Please design the cover for the outer end of a painting machine's leg. The end block there has open pockets that face outward, and they would fill with paint.

Measure from the leg's end face, on its centre line:
- The leg is 120 wide and 80 high.
- The block is 120 wide, 78 high and reaches 48 out, with square edges.
- An upright M16 foot stud passes through the block 25 out. Nuts 24 across flats tighten from above and below, and your part may lie under them. The foot carries up to 400 N.
- You may reach 60 out.

Each machine has four such ends, so 480 a year.

The pockets face outward and the nuts press from above and below, so a channel does both jobs: its web covers the pockets, and its flanges lie under the nuts. It needs no screws of its own.

It is laser-cut from 1 mm 5052 and folded twice. Outside it is 80 high, flush with the leg; inside, 78, it fits the block. The flanges are 50 long, so the web's inside stands 1 mm off the block's end. That 1 mm gives the bends' inside radius of 1 mm room past the block's square edges. It also leaves a 1 mm slit open down each side: the web keeps direct spray out of the pockets, but doesn't seal them.

A 17.5 mm hole in each flange, 25 from its free edge, passes the stud. The nut's face is about 22.5 mm across and bears on a ring of about 157 mm², so 400 N presses with about 2.5 MPa. Tightening presses far harder: 40 N m on an M16 nut gives about 12.5 kN, or 80 MPa. 5052-H32 yields at about 160 MPa, so thin sheet is enough, if the nuts are tightened to no more than 40 N m. An M16's full torque would crush it.

CAD program (OpenSCAD, mm):

```openscad
// Leg cap. The origin is the middle of the web's outside, 50 out from the leg's end face; z points back to the leg, and y lies along its height.

$fn = 96;

LEG_H = 80;
PEDESTAL = 120;
CAP_T = 1;
CAP_L = 50;
STUD_AT = 25;
STUD_R = 8.75;
CORNER_R = 1;

bend_r = CAP_T;            // inside radius
setback = bend_r + CAP_T;  // the outside radius: a square bend starts so far from the flange's outside
eps = 0.01;

module rounded(size, radius) {
    offset(r = radius) offset(delta = -radius) square(size);
}

// The bent sheet's section, y across and z up, with flanges longer than the cap
module section() {
    difference() {
        translate([-LEG_H / 2, 0])
            rounded([LEG_H, CAP_L + 2 * setback], setback);
        translate([-LEG_H / 2 + CAP_T, CAP_T])
            rounded([LEG_H - 2 * CAP_T, CAP_L + 4 * setback], bend_r);
    }
}

// The flanges' outline, x across and z up, reaching below the web
module flange() {
    below = 2 * CORNER_R;
    difference() {
        translate([-PEDESTAL / 2, -below])
            rounded([PEDESTAL, CAP_L + below], CORNER_R);
        translate([0, CAP_L - STUD_AT])
            circle(STUD_R);
    }
}

module leg_cap() {
    intersection() {
        rotate([90, 0, 90])
            linear_extrude(PEDESTAL + 2 * eps, center = true)
                section();
        rotate([90, 0, 0])
            linear_extrude(LEG_H + 2 * eps, center = true)
                flange();
    }
}

leg_cap();
```
